Four of these carry air or vacuum, up to 6 bar, across the joint of a robot tool changer, so 4,000 are needed a year. Heights are from the top of the hub that holds each one. The hub is 7.51 mm thick, with a plain 7 mm bore for the top 2 mm and an M7 x 0.75 thread below. Above it, the tool brings down a 10 mm socket, 6.1 mm deep, at every coupling. Below the hub, the body has an 8.4 mm gland, 2 mm deep, and then a 6.1 mm well that should locate the spigot's end. Seal both sides with stock O-rings of 1.5 mm cord: 7.5 mm inside diameter above, 6 mm below. The air way must be at least 2.5 mm wide. Fitters have a 3 mm hexagon key and reach it from below. No moulds.

The upper ring slides into a socket at every tool change, so its groove sets the design. A 7.6 mm root in a 10 mm socket leaves 1.2 mm for a 1.5 mm cord, a squeeze of 20%. The 6 mm shank in its 8.4 mm gland gives the lower ring the same.

The head is 9.7 mm wide and 5 mm high, which leaves 1.1 mm to the socket's floor for air to pass. A 1.2 mm round on its rim guides the socket on. Below it, a 6.97 mm pilot centres the spigot in the hub, and the M7 thread holds it. The shank runs on past the gland, so its end enters the well.

A 3 mm bore goes right through. It leaves 1.5 mm of wall at the thread relief. The key socket is broached 3 mm deep into the lower end, where it doesn't narrow the bore. I turn the piece from acetal rod, which is smooth for the seals and gives before the metal socket does.

The part in FreeCAD (millimetres):

```python
"""Air spigot."""

import math

import FreeCAD as App
import Part
from FreeCAD import Vector

EDGE = 0.3
M7 = 7
HUB_SEAT_DEPTH = 3.2
GLAND_DEPTH = 2
PLATE_T = 2.8
CLAMP_LIFT = 0.08  # the changer's lock plate turns round the hub and rises this much when locked, so the hub is thicker by it
OVERLOAD_GAP = 0.03  # room in the hub's thickness for the lock plate to rise further under overload
PLATE_TRAVEL = CLAMP_LIFT + OVERLOAD_GAP
DISC_FLANGE = 1.4
JOURNAL_H = HUB_SEAT_DEPTH + PLATE_T + PLATE_TRAVEL
DISC_H = JOURNAL_H + DISC_FLANGE
SPIGOT_D, SPIGOT_H, SPIGOT_ROUND = 9.7, 5, 1.2
AIR_D, AIR_FLARE = 3, 1.2
GROOVE_Z, GROOVE_W = 0.9, 2.1
GROOVE_D = 7.6  # the greased ring sits in its socket with 20% of squeeze
PILOT_D, PILOT_L, THREAD_RELIEF = M7 - 0.03, 1.5, 1.6  # a pilot, a relief and an M7 x 0.75 thread hold it in the hub
SHANK_D = 6
SHANK_LEAD = 0.5
SHANK_TIP_D = 5.4
SHANK_L = DISC_H + GLAND_DEPTH + EDGE + SHANK_LEAD  # the shanks reach into their wells and so set the hub's angle on the body
SPIGOT_KEY, SPIGOT_KEY_DEPTH = 3.05, 3  # socket in the shank's end for a 3 mm hexagon key

shank_r, thread_r, thread_top = SHANK_D / 2, M7 / 2, -PILOT_L - THREAD_RELIEF
points = [Vector(x, 0, z) for x, z in (
    (AIR_D / 2, SPIGOT_H - AIR_FLARE),
    (AIR_D / 2, -SHANK_L), (SHANK_TIP_D / 2, -SHANK_L), (shank_r, SHANK_LEAD - SHANK_L), (shank_r, -DISC_H),
    (thread_r, thread_r - shank_r - DISC_H), (thread_r, thread_top), (shank_r, thread_top),
    (shank_r, -PILOT_L), (PILOT_D / 2, -PILOT_L), (PILOT_D / 2, 0),
    (SPIGOT_D / 2, 0), (SPIGOT_D / 2, GROOVE_Z), (GROOVE_D / 2, GROOVE_Z),
    (GROOVE_D / 2, GROOVE_Z + GROOVE_W), (SPIGOT_D / 2, GROOVE_Z + GROOVE_W),
    (SPIGOT_D / 2, SPIGOT_H - SPIGOT_ROUND))]
round_end = Vector(SPIGOT_D / 2 - SPIGOT_ROUND, 0, SPIGOT_H)
flare_start = Vector(AIR_D / 2 + AIR_FLARE, 0, SPIGOT_H)
c45 = math.sqrt(0.5)
round_mid = round_end + Vector(c45, 0, c45 - 1) * SPIGOT_ROUND
flare_mid = flare_start + Vector(-c45, 0, c45 - 1) * AIR_FLARE
section = Part.Wire(Part.makePolygon(points).Edges + [
    Part.Arc(points[-1], round_mid, round_end).toShape(),
    Part.LineSegment(round_end, flare_start).toShape(),
    Part.Arc(flare_start, flare_mid, points[0]).toShape()])
spigot = Part.Face(section).revolve(Vector(0, 0, 0), Vector(0, 0, 1), 360)

key_r = SPIGOT_KEY / 2 / math.cos(math.pi / 6)
corners = [Vector(key_r * math.cos(i * math.pi / 3), key_r * math.sin(i * math.pi / 3), -SHANK_L) for i in range(6)]
socket = Part.Face(Part.makePolygon(corners + corners[:1])).extrude(Vector(0, 0, SPIGOT_KEY_DEPTH))

result = spigot.cut(socket).removeSplitter()
Part.show(result)
```
